Two fans cool the laser in a drone's scanner. They need a mount at the front end of the cooling fins, and the optical bay just ahead of the fins needs a lid against their air. Design one part for both. Datum in mm: x forward, y from the middle, z up.

- Bay: open at the top, at z = 111, from x = 60 to 131 and y = ±45.
- M3 threads in its bulkheads at x = 62.5 and 128.5, y = ±39.
- Cooling ducts end at x = 56; the mount closes against them. Their mouths: one in the middle, y = ±14 and z = 116 to 156, and one on each side, y = 17.6 to 41.4 and z = 117.4 to 155.1.
- Fans: 40 square, 20 deep, 35 g each, with holes on a 32 square. Centres at y = ±21, z = 135.5. They stand ahead of the mount and blow rearward.
- Fans must be replaceable from the front.
- Room: up to z = 158 and x = 135.
- 100 a year.

A lid and an upright wall make an L, so one sheet with a single bend does both jobs. I take 1.5 mm 5052, which bends to an inside radius of 1.5 without cracking. The lid runs forward to x = 133 and is held by four M3 screws. The wall stands at x = 56 to 57.5 and rises to z = 156.5, just above the fans.

The wall has a 34 mm opening behind each fan. The fan's own throat is wider, but a larger hole would run too close to the nuts. Two screws on a diagonal hold each 35 g fan. They enter from the front into pressed-in nuts, so a fan changes without reaching behind the wall. The nuts are 6.3 mm across and stand 1.5 mm out behind the wall. On this diagonal they lie inside the ducts' mouths, with 0.35 mm to spare; on the other, the outer ones would strike the side ducts' floors.

The four nut holes are drilled after bending, in a jig that locates on the lid. The bend's scatter then does not shift the fans.

The model, in build123d:

```python
"""Fan bracket. The lid of the scanner's bay, bent up to carry the fans."""

from build123d import *

CLEAR = {2: 2.4, 2.5: 2.9, 3: 3.4, 4: 4.5, 5: 5.5}
CLINCH_HOLE = 4.2
UP = (0, 0, 1)
FAN_PITCH = 32
CHASSIS_HALF = 45
CHASSIS_TOP = 111
BULKHEAD_T = 5
SHEET_T = 1.5
BULKHEAD_XS = (-74, 60, 126)
BULKHEAD_SCREW_Y = 39
SINK_TO = 56
POD_FAN_Y = 21
POD_FAN_Z = 135.5
FAN_THROAT = 34
BRACKET_END = 133
BRACKET_TOP = 156.5


def outline(points):
    """A face through (x, y) or (x, y, corner radius) points."""
    if sum(a[0] * b[1] - a[1] * b[0] for a, b in zip(points, [*points[1:], points[0]])) < 0:
        points = points[::-1]
    face = Face(Wire.make_polygon([p[:2] for p in points]))
    for x, y, radius in (p for p in points if len(p) == 3 and p[2] > 0):
        face = face.fillet_2d(radius, [min(face.vertices(), key=lambda v: (v.X - x) ** 2 + (v.Y - y) ** 2)])
    return face


def block(x0, x1, y0, y1, z0, z1):
    return Solid.make_box(abs(x1 - x0), abs(y1 - y0), abs(z1 - z0), Plane((min(x0, x1), min(y0, y1), min(z0, z1))))


def rod(d, start, way, length):
    return Solid.make_cylinder(d / 2, length, Plane(start, z_dir=way))


def flange(start, high, t, bend, half, plane):
    """A sheet's edge bent up square at start, drawn on a plane whose first axis points outward."""
    outer = start + bend + t
    turn = outline([(start - 1, 0), (outer, 0, bend + t), (outer, high), (outer - t, high), (outer - t, t, bend), (start - 1, t)])
    return Solid.extrude(plane.offset(-half) * turn, plane.z_dir * 2 * half)


def bulkhead_screw_spots():
    return [(x + BULKHEAD_T / 2, s * BULKHEAD_SCREW_Y) for x in BULKHEAD_XS for s in (1, -1)]


def pod_fan_screw_spots():
    return [(s * POD_FAN_Y + k * FAN_PITCH / 2, POD_FAN_Z + s * k * FAN_PITCH / 2) for s in (1, -1) for k in (1, -1)]


start, high = SINK_TO + 2 * SHEET_T, BRACKET_TOP - CHASSIS_TOP
with BuildPart() as bracket:
    add(block(start, BRACKET_END, -CHASSIS_HALF, CHASSIS_HALF, CHASSIS_TOP, CHASSIS_TOP + SHEET_T))
    add(Pos(0, 0, CHASSIS_TOP) * Rot(0, 0, 180) * flange(-start, high, SHEET_T, SHEET_T, CHASSIS_HALF, Plane.XZ))
    add([rod(FAN_THROAT, (SINK_TO - 1, s * POD_FAN_Y, POD_FAN_Z), (1, 0, 0), SHEET_T + 1.2) for s in (1, -1)], mode=Mode.SUBTRACT)
    add([*(rod(CLEAR[3], (*p, CHASSIS_TOP), UP, SHEET_T) for p in bulkhead_screw_spots()[2:]), *(rod(CLINCH_HOLE, (SINK_TO, y, z), (1, 0, 0), SHEET_T) for y, z in pod_fan_screw_spots())], mode=Mode.SUBTRACT)

result = bracket.part
```
